Thumb and fingers of an electric prosthetic hand close together because a link joins their cranks. It runs between a 6.47 mm journal on the fingers and a 6.5 mm hardened pin on the thumb, 36.25 mm apart, in a gap of 2.9 mm between a gear sector and the frame's floor. The journal crosses the whole gap; the pin stands 2.5 mm out of the sector, and the last 0.3 mm of it is chamfered. The closing drive pulls it with up to 690 N before a clutch slips, while each end swings slowly through about 45 degrees in grease; 600 are needed a year.

The gap decides the section: a flat bar 2.5 mm thick has 0.2 mm on each side. It is laser-cut from 42CrMo4 sheet. The eyes are then drilled and reamed in one jig, which sets their distance. That distance matters, because it sets how thumb and fingers meet.

The bar is 5 mm wide and bowed by 1.8 mm, and the bow adds bending to the pull. The pull gives 690 / 12.5 mm² = 55 MPa, and the bow 690 x 1.8 / 10.4 mm³ = 119 MPa. Together that is 174 MPa, low for this steel.

Each eye has a 2 mm wall round its hole. The holes are 6.5 and 6.53 mm, which leaves 0.03 mm of play on either pin. With 0.3 mm lost to the lead-in, which faces the sector, the journal presses with 690 / (6.5 x 2.2 mm) = 48 MPa. The thumb's pin ends 0.2 mm short of the bar's far face and loses 0.3 mm more to its chamfer, so it presses with 690 / (6.5 x 1.7 mm) = 62 MPa. That is bearable at so slow a swing, and no separate bush is needed. The steel is blackened.

The part in FreeCAD (millimetres):

```python
"""Coupler."""

import FreeCAD as App
import Part
from FreeCAD import Vector
from math import acos, atan2, cos, degrees, dist, radians, sin


def polar(r, angle, about=(0, 0)):
    return (about[0] + r * cos(radians(angle)), about[1] + r * sin(radians(angle)))


RUN = 0.03
LEAD_IN = 0.3
SLOW_MODULE = 0.7
SHAFT_TEETH = 11
SECTOR_TEETH = 68
THUMB_BEARING = 213
THUMB = polar(SLOW_MODULE * (SHAFT_TEETH + SECTOR_TEETH) / 2, THUMB_BEARING)
KNUCKLE = (-17.5, 24)
FINGER_CRANK, THUMB_CRANK = (13.5, 211), (13, 5)  # radius and angle, closed
FINGER_PIN, THUMB_PIN = polar(*FINGER_CRANK, KNUCKLE), polar(*THUMB_CRANK, THUMB)
COUPLER_L, COUPLER_T, COUPLER_W, COUPLER_BOW, COUPLER_EYE = dist(FINGER_PIN, THUMB_PIN), 2.5, 5, 1.8, 2
COUPLER_FILLET = 3
CRANK_JOURNAL = 6.5
THUMB_PIN_D = 6.5


def seat(d, x):
    """A bore with its lead-in, at x along the coupler."""
    bore = Part.makeCylinder(d / 2, COUPLER_T, Vector(x, 0, 0))
    lead_in = Part.makeCone(d / 2, d / 2 + LEAD_IN, LEAD_IN, Vector(x, 0, COUPLER_T - LEAD_IN))
    return bore, lead_in


COUPLER_EYES = (0, CRANK_JOURNAL), (COUPLER_L, THUMB_PIN_D + RUN)


def coupler_outline():
    """From the finger's pin at the origin to the thumb's on +x, bowed toward +y."""
    bow_r = COUPLER_L**2 / (8 * COUPLER_BOW) + COUPLER_BOW / 2
    centre = Vector(COUPLER_L / 2, COUPLER_BOW - bow_r, 0)
    start = degrees(atan2(-centre.y, -centre.x))

    def corner(eye_r, side):
        """Fillet between the eye at the origin and the bar's upper (1) or lower (-1) edge:
        its point on the eye, its middle and its point on the bar."""
        edge_r = bow_r + side * COUPLER_W / 2
        r = edge_r + side * COUPLER_FILLET
        reach = eye_r + COUPLER_FILLET
        turn = degrees(acos((bow_r**2 + r**2 - reach**2) / (2 * bow_r * r)))
        f = Vector(*polar(r, start - turn, (centre.x, centre.y)), 0)
        on_eye = f * (eye_r / reach)
        on_bar = centre + (f - centre) * (edge_r / r)
        toward = (on_eye - f) + (on_bar - f)
        middle = f + toward * (COUPLER_FILLET / toward.Length)
        return on_eye, middle, on_bar

    def far(points):
        """The same points at the thumb's end."""
        return [Vector(COUPLER_L - p.x, p.y, 0) for p in points]

    finger_r = CRANK_JOURNAL / 2 + COUPLER_EYE
    thumb_r = THUMB_PIN_D / 2 + COUPLER_EYE
    finger_top, finger_low = corner(finger_r, 1), corner(finger_r, -1)
    thumb_top, thumb_low = far(corner(thumb_r, 1)), far(corner(thumb_r, -1))
    top = Vector(COUPLER_L / 2, COUPLER_BOW + COUPLER_W / 2, 0)
    low = Vector(COUPLER_L / 2, COUPLER_BOW - COUPLER_W / 2, 0)

    arcs = [
        Part.Arc(*finger_top),
        Part.Arc(finger_top[2], top, thumb_top[2]),
        Part.Arc(thumb_top[2], thumb_top[1], thumb_top[0]),
        Part.Arc(thumb_top[0], Vector(COUPLER_L + thumb_r, 0, 0), thumb_low[0]),
        Part.Arc(*thumb_low),
        Part.Arc(thumb_low[2], low, finger_low[2]),
        Part.Arc(finger_low[2], finger_low[1], finger_low[0]),
        Part.Arc(finger_low[0], Vector(-finger_r, 0, 0), finger_top[0]),
    ]
    return Part.Face(Part.Wire([arc.toShape() for arc in arcs]))


coupler = coupler_outline().extrude(Vector(0, 0, COUPLER_T))
for x, d in COUPLER_EYES:
    for tool in seat(d, x):
        coupler = coupler.cut(tool)

result = coupler
Part.show(result)
```
